Two flat-sided eyes lie face to face at the tip of a spray tube, and liquid must get from one to the other. The bolt through them clamps the joint and lets the liquid pass.

Datum: the underside of the bolt's head.
- Each eye is 15 mm thick with a 10 mm bore, 30 mm in all.
- Liquid enters and leaves through 4 mm passages, at 7.5 and 22.5 mm.
- O-rings, 10 × 1.5, sit in the eyes' bores, in grooves from 2.5 to 4.5 mm and from 25.5 to 27.5 mm. They need a smooth shank that fits closely.
- A third O-ring, 12 × 1.5, lies round the bolt between the eyes' faces and seals them against each other.
- Beyond the eyes: a washer 1.6 mm thick and an M8 lock nut 9.2 mm high.
- Clamping force 5 kN, so that the angle stays set; 200 bar of pressure takes 2 kN of it.
- A crew resets the angle with two spanners.
- Cleaning agents; 40 a year.

The shank has two jobs that conflict: it must fill the bores at the O-rings and leave room for liquid between them. So I turn it to 9.94 mm at both ends and to 7.5 mm over the middle. The ring-shaped gap there is 34 mm², nearly three times a 4 mm passage, so it doesn't choke the flow. The close ends keep the O-rings from being pushed out at 200 bar.

The thick part stops at 29.5 mm, half a millimetre short of the eyes' outer face. The washer therefore always presses on the eye and never on the bolt's shoulder. The M8 end is 13 mm long, enough to pass through washer and nut.

The weakest section is the thread: 5 kN on 36.6 mm² is 137 MPa. While the nut is tightened, about half of its 8 N m twists the thread as well, with 64 MPa of shear, which makes 176 MPa together. 316 stainless yields at about 205 and stands the liquid. The head is a 14 mm hexagon, 5 mm high.

The part in build123d (millimetres):

```python
"""Swivel bolt; the underside of its head is at z = 0, and its shank points down. The liquid passes round its waist from one eye to the other; its M8 lock nut, at 8 N m, clamps their angle with 5 kN, of which 200 bar takes 2."""

from build123d import *

BANJO_W = 15
BOLT_D, BOLT_WAIST, BOLT_LAND, BOLT_AF, BOLT_HEAD, BOLT_END = 10, 7.5, 5, 14, 5, 13


def turned(profile, axis=Axis.Z):
    """A solid of revolution from (radius, z) points."""
    with BuildPart() as part:
        with BuildSketch(Plane.XZ):
            Polygon(*profile, align=None)
        revolve(axis=axis)
    return part.part


BOLT_GRIP, BOLT_R = 2 * BANJO_W - 0.5, BOLT_D / 2 - 0.03  # the shoulder stays short of the washer
BOLT_NEAR = [(BOLT_R, 0), (BOLT_R, -BOLT_LAND), (BOLT_R - 0.5, -BOLT_LAND - 1)]
BOLT_MIDDLE = [(BOLT_WAIST / 2, -BOLT_LAND - 1), (BOLT_WAIST / 2, BOLT_LAND - BOLT_GRIP), (BOLT_R, BOLT_LAND - BOLT_GRIP)]
BOLT_FAR = [(BOLT_R, 0.7 - BOLT_GRIP), (BOLT_R - 0.4, -BOLT_GRIP)]
BOLT_TAIL = [(4, -BOLT_GRIP), (4, 0.8 - BOLT_GRIP - BOLT_END), (3.2, -BOLT_GRIP - BOLT_END)]  # the thread runs out under the washer, without a groove

with BuildPart() as bolt:
    with BuildSketch():
        RegularPolygon(BOLT_AF / 2, 6, major_radius=False)
    extrude(amount=BOLT_HEAD)
    add(turned([(0, 0), *BOLT_NEAR, *BOLT_MIDDLE, *BOLT_FAR, *BOLT_TAIL, (0, -BOLT_GRIP - BOLT_END)]))

result = bolt.part
```
